Six flat packages on a mains converter board need one common cooler: 20,000 a year.

Zero is the board's top, the converter's front face and the plane of the packages' backs. They stand upright, with M3 screw holes 18 mm above the board, at 57, 74.5, 86, 97.5, 109 and 120.5 mm from the front. They are 3.2 mm thick, have insulated backs and end 21.3 mm up. Together they lose up to 34 W. Air of about 50 °C flows along the board, and a thermostat among them trips at 100 °C.

The cooler may run from 40 to 130 mm. Behind the plane, earthed steel is 18.3 mm away. The tip of an earthed M3 cover screw, 130 mm from the front and 26.4 mm above the board, is only 16.8 mm behind the plane. Keep 2.5 mm from both. An insulating film lies 33.1 mm above the board. In front, above the packages, 7 mm are free.

The cooler is fixed to the board, which is 1.6 mm thick, and counts as live. The packages' soldered pads lie 1.5 mm and more in front of the plane; the cooler must touch the board no nearer than 4 mm from them.

A single aluminium 6063 profile, sawn to 80 mm, does it all, with its fins along the air stream. It is 31 mm high and reaches 15.5 mm back, which leaves 2.8 mm to the steel wall. Its far end, at 126 mm, clears the tip of a cover screw by 2.8 mm. Only 0.5 mm more length at that end would bring the gap to 2.4 mm, just under the 2.5 mm asked. The last package, which ends at 125.6 mm, still lies wholly on the spine.

Eight 1 mm fins stand on a 3.5 mm spine. The top three also reach 6 mm forward over the packages and use the free space there. That makes about 0.021 m² of surface. 34 W at 50 K above the air then needs 32 W/m²K, which is tight, so this goes on test first.

The spine is too thin for a good thread. A rib behind it at 18 mm, 4.8 mm high, takes the six M3 holes, 6 mm deep.

A foot 7 mm wide and high is tapped through in two places for screws from under the board. The profile is undercut by 3 mm at the front, 4 mm high, so that the foot touches the board more than 4 mm from the live pads.

CAD program (CadQuery, mm):

```python
"""Heat sink."""

import cadquery as cq

M3 = 3
SINK_U = (46, 126)  # its far end keeps over 2.5 mm from the cover screw's tip
SINK_H = 31
SINK_W = 15.5
SPINE = 3.5
FOOT = 7
UNDERCUT = (3, 4)  # keeps the sink's foot over 4 mm from the live pads
FOOT_Y = UNDERCUT[0] + FOOT / 2
FIN, FINS, EAVES, RIB, SINK_SCREWS, DEVICE_H, DEVICE_TAP = 1, 8, 6, 9, (66, 112), 18, 6
DEVICES = {"Bridge": 57, "Boost MOSFET": 74.5, "Boost diode": 86, "Thermostat": 97.5, "High MOSFET": 109, "Low MOSFET": 120.5}
RIB_H = 4.8

length = SINK_U[1] - SINK_U[0]
fins = [(0, SINK_H - FIN - i * (SINK_H - FOOT) / (FINS - 1)) for i in range(FINS)]

# Spine, screw foot, a rib for the devices' screws, and fins, of which three also reach over the devices.
sink = (
    cq.Workplane("YZ", origin=(SINK_U[0], 0, 0))
    .rect(SPINE, SINK_H, centered=False)
    .extrude(length)
    .moveTo(0, 0)
    .rect(UNDERCUT[0] + FOOT, FOOT, centered=False)
    .extrude(length)
    .moveTo(0, 0)
    .rect(*UNDERCUT, centered=False)
    .cutBlind(length)
    .pushPoints(fins)
    .rect(SINK_W, FIN, centered=False)
    .extrude(length)
    .pushPoints([(-EAVES, z) for _, z in fins[:3]])
    .rect(EAVES, FIN, centered=False)
    .extrude(length)
    .moveTo(RIB / 2, DEVICE_H)
    .rect(RIB, RIB_H)
    .extrude(length)
)

foot_holes = (
    cq.Workplane("XY")
    .pushPoints([(u, FOOT_Y) for u in SINK_SCREWS])
    .circle(M3 / 2)
    .extrude(FOOT)
)
device_holes = (
    cq.Workplane("XZ")
    .pushPoints([(u, DEVICE_H) for u in DEVICES.values()])
    .circle(M3 / 2)
    .extrude(-DEVICE_TAP)
)

result = sink.cut(foot_holes).cut(device_holes)
```
